- Holds a rope sheave on the end plate of a moving mast stage. Some stand on a foot plate, others hang under a head plate.
- Datum: the plate's face, below the sheave's centre. The plate is 15 mm aluminium and may be tapped where needed.
- The sheave is 66 mm across and 19.8 mm wide over its spacers, with a 12 mm bearing bore.
- Two 3 mm ropes lie side by side in it. They wrap the half nearest the plate, and leave straight away from the plate, 30 mm to each side of the centre.
- Pull: up to 5.6 kN, always away from the plate.
- A slack rope must not leave its groove.
- Keep it light, as the hoist lifts it.
- Grit and wet mortar. 800 a year.

The ropes wrap the side next to the plate, so the block's own floor can keep them in. The axle stands 40 mm from the plate and the floor is 6 mm thick, which leaves 1 mm at the rim: a 3 mm rope can't get out.

The block is milled from a sawn 6061 bar, 32 x 40 x 50 mm, with one straight 20 mm slot. It weighs about 85 g. Its 32 mm length stays well inside the two rope falls.

A 12 mm shoulder screw is the axle. One cheek has a plain hole and the other an M10 thread. At full pull the plain cheek sees 2,800 / (12 x 10) = 23 MPa.

Two M5 screws, one in each cheek, run the whole height, with their heads at the open end. The pull thus presses the cheeks against the heads, 2.8 kN for each screw. In the plain cheek only 1.25 mm of metal separates the axle's hole from the screw's, but that wall lies beside the pull.

CAD program (OpenSCAD, mm):

```openscad
// Sheave block.

$fn = 96;

eps = 0.01;

SIDES = [-1, 1];
CLEAR_M5 = 5.5;
SHEAVE_D = 66;
SHEAVE_BEARING_D = 12;
SHEAVE_BLOCK = [32, 40, 50];
SHEAVE_SLOT = 20;
SHEAVE_FLOOR = 6;
KEEPER_GAP = 1;  // a block's floor lies so close to the rim that a slack rope stays in its groove
SHEAVE_H = SHEAVE_FLOOR + KEEPER_GAP + SHEAVE_D / 2;
SHEAVE_SCREWS = [for (s = SIDES) [s * 10, s * 15]];

long = SHEAVE_BLOCK[0];
wide = SHEAVE_BLOCK[1];
high = SHEAVE_BLOCK[2];
axle = SHEAVE_H;

module fork() {
    difference() {
        translate([-long / 2, -wide / 2, 0])
            cube([long, wide, high]);

        translate([-long, -SHEAVE_SLOT / 2, SHEAVE_FLOOR])
            cube([2 * long, SHEAVE_SLOT, high]);

        for (p = SHEAVE_SCREWS)
            translate([p[0], p[1], -eps])
                cylinder(d = CLEAR_M5, h = high + 2 * eps);

        translate([0, -wide / 2 - eps, axle])
            rotate([-90, 0, 0])
                cylinder(d = SHEAVE_BEARING_D, h = wide / 2 + eps);

        translate([0, 0, axle])
            rotate([-90, 0, 0])
                cylinder(d = 10, h = wide / 2 + eps);  // M10
    }
}

fork();
```
